- Holds the plain bearing of a tilting cradle in the wall of its frame.
- Datum: the wall's outer face, outward positive.
- Wall: 10 mm thick, 50 mm bore, four M6 threads on a 78 mm circle at 45 degrees.
- Bush: 30 mm bore, 38 outside, 30 long, with a 46 x 4 mm flange at its outer end. It lies from -9.5 to 20.5.
- A 51 mm washer turns against the bush's outer end and a 42 mm shaft collar against its inner end. Neither may rub on anything but bronze.
- Load: 5 kN radial, 1 kN axial either way, at about half a turn a minute.
- Dusty, with spatter. We need 120 a year.

The bush must sit true to the wall's bore and stand out at both ends. The flange is turned from C45 bar; spigot, seating face and bush seat are cut in one chucking so that they share an axis.

The spigot is 9 mm long, so it ends 1 mm inside the 10 mm wall and leaves the bush 0.5 mm proud. Outside, a 60 mm boss rises 20 mm. A recess 47 mm wide and 3.5 mm deep takes the bush's 4 mm flange, which again stands 0.5 mm proud. Washer and collar therefore run on bronze only.

The bush's middle lies just 5.5 mm outside the wall, so the radial load hardly tips the flange. The 95 x 8 mm flange has four 6.6 mm holes; 1 kN of axial load is 250 N a screw.

The part in CadQuery (millimetres):

```python
"""Pivot flange."""

import math
import cadquery as cq

PIVOT_SPIGOT, PIVOT_D, PIVOT_T, PIVOT_PCD = 50, 95, 8, 78
PIVOT_BOSS_D, PIVOT_BOSS_H = 60, 20
PIVOT_BUSH = dict(bore=30, od=38, length=30, flange=46, t=4)  # ISO 2795 flanged bush
BUSH_PROUD, BUSH_RECESS_D = 0.5, 47  # both its ends stand out; its flange lies under the washer and takes the inward axial load
BUSH_FACE = PIVOT_BOSS_H + BUSH_PROUD  # from the wall's outer face
BUSH_SEAT, BUSH_END = BUSH_FACE - PIVOT_BUSH["t"], BUSH_FACE - PIVOT_BUSH["length"]
SLIP = 0.03
LEAD_IN = 0.5
CLEAR = {5: 5.5, 6: 6.6, 8: 9, 10: 11}  # ISO 273 clearance holes


def polar(r, degrees):
    return r * math.cos(math.radians(degrees)), r * math.sin(math.radians(degrees))


def ring_of(pcd, count, start=0):
    return [polar(pcd / 2, start + 360 * k / count) for k in range(count)]


def chamfered(points):
    """A profile of (r, z) points; a third number chamfers that corner."""
    out = []
    for k, (r, z, *size) in enumerate(points):
        for other in (points[k - 1], points[(k + 1) % len(points)]) if size else ():
            run = math.dist((r, z), other[:2])
            out.append((r + (other[0] - r) * size[0] / run, z + (other[1] - z) * size[0] / run))
        out += [] if size else [(r, z)]
    return out


def section(points):
    """Half the section of a round piece, to revolve about Z."""
    return cq.Workplane("XZ").polyline(chamfered(points)).close()


PIVOT_HOLES = ring_of(PIVOT_PCD, 4, 45)
PIVOT_OUTSIDE = [
    ((PIVOT_SPIGOT - SLIP) / 2, BUSH_END + BUSH_PROUD, 1), ((PIVOT_SPIGOT - SLIP) / 2, 0), (PIVOT_D / 2, 0, LEAD_IN), (PIVOT_D / 2, PIVOT_T, LEAD_IN),
    (PIVOT_BOSS_D / 2, PIVOT_T), (PIVOT_BOSS_D / 2, PIVOT_BOSS_H, 1)]
PIVOT_PROFILE = [
    *PIVOT_OUTSIDE, (BUSH_RECESS_D / 2, PIVOT_BOSS_H, LEAD_IN), (BUSH_RECESS_D / 2, BUSH_SEAT),
    (PIVOT_BUSH["od"] / 2, BUSH_SEAT, LEAD_IN), (PIVOT_BUSH["od"] / 2, BUSH_END + BUSH_PROUD, LEAD_IN)]

flange = (
    section(PIVOT_PROFILE)
    .revolve(360, (0, 0), (0, 1))
    .copyWorkplane(cq.Workplane("XY", origin=(0, 0, PIVOT_T)))
    .pushPoints(PIVOT_HOLES)
    .hole(CLEAR[6])
)

result = flange
```
